At the heart of a pulse-magnet coil we need a core that lines the winding and centres everything stacked on its ends. Take the coil's middle as datum, with the axis vertical.

- The innermost copper turn has a bore of 67.2 mm, and the coil's end faces are at ±32 mm.
- On each face lies a 0.5 mm pad with a 64 mm bore, then a 3 mm metal plate with a 72 mm bore.
- End cheeks with a 64 mm bore reach from ±35.5 to ±50.5 mm. Nothing may stand out beyond them.
- A plastic liner, 59.5 mm outside, slides straight through and must meet no step.

The pulse reaches 3.6 T in about a millisecond, so the core must not conduct. The winding is at up to 2,000 V and may reach 100 °C. It pushes outward, away from this part. Forty are needed each year.

A metal tube here would be a shorted turn inside the coil, so I take filament-wound glass-epoxy. It insulates, and it stays stiff at 100 °C. Wound tube with a 60 mm bore is turned on the outside only. The liner then has one unbroken bore with 0.5 mm of play.

The middle is 67 mm in diameter and 64 mm long, level with the coil's faces. That leaves 0.1 mm all round for adhesive under the first turn. Its wall is 3.5 mm.

Each end steps down to a 63.8 mm spigot, 17.5 mm long. The spigots pass through pad and plate into the cheek, and centre both 64 mm bores with 0.2 mm of play. The metal plate's larger bore stays clear of them.

Overall length is 99 mm, so each end stops 1 mm inside the cheek's outer face and never carries the clamp load. The spigot wall is only 1.9 mm, which is enough because the winding's pressure acts outward.

CAD program (build123d, mm):

```python
"""Former. Its spigots centre the pads and the cheeks on the coil, and give the liner one unbroken bore."""

from build123d import *

BORE_D = 60
SPIRAL_L = 30
SEPARATOR_T = 4
FORMER_D = 67
SPIGOT_D = 64
PLAY = 0.2
THERMAL_PAD_T = 0.5
CHEEK_T = 15
COIL_L = 2 * SPIRAL_L + SEPARATOR_T
PLATE_T = 3
PLATE_Z = COIL_L / 2 + THERMAL_PAD_T  # these three count from the coil's middle
CHEEK_Z = PLATE_Z + PLATE_T
COIL_H = CHEEK_Z + CHEEK_T
FORMER_L = 2 * (COIL_H - 1)

with BuildPart() as former:
    Cylinder(FORMER_D / 2, COIL_L)
    Cylinder((SPIGOT_D - PLAY) / 2, FORMER_L)
    Hole(BORE_D / 2)

result = former.part
```
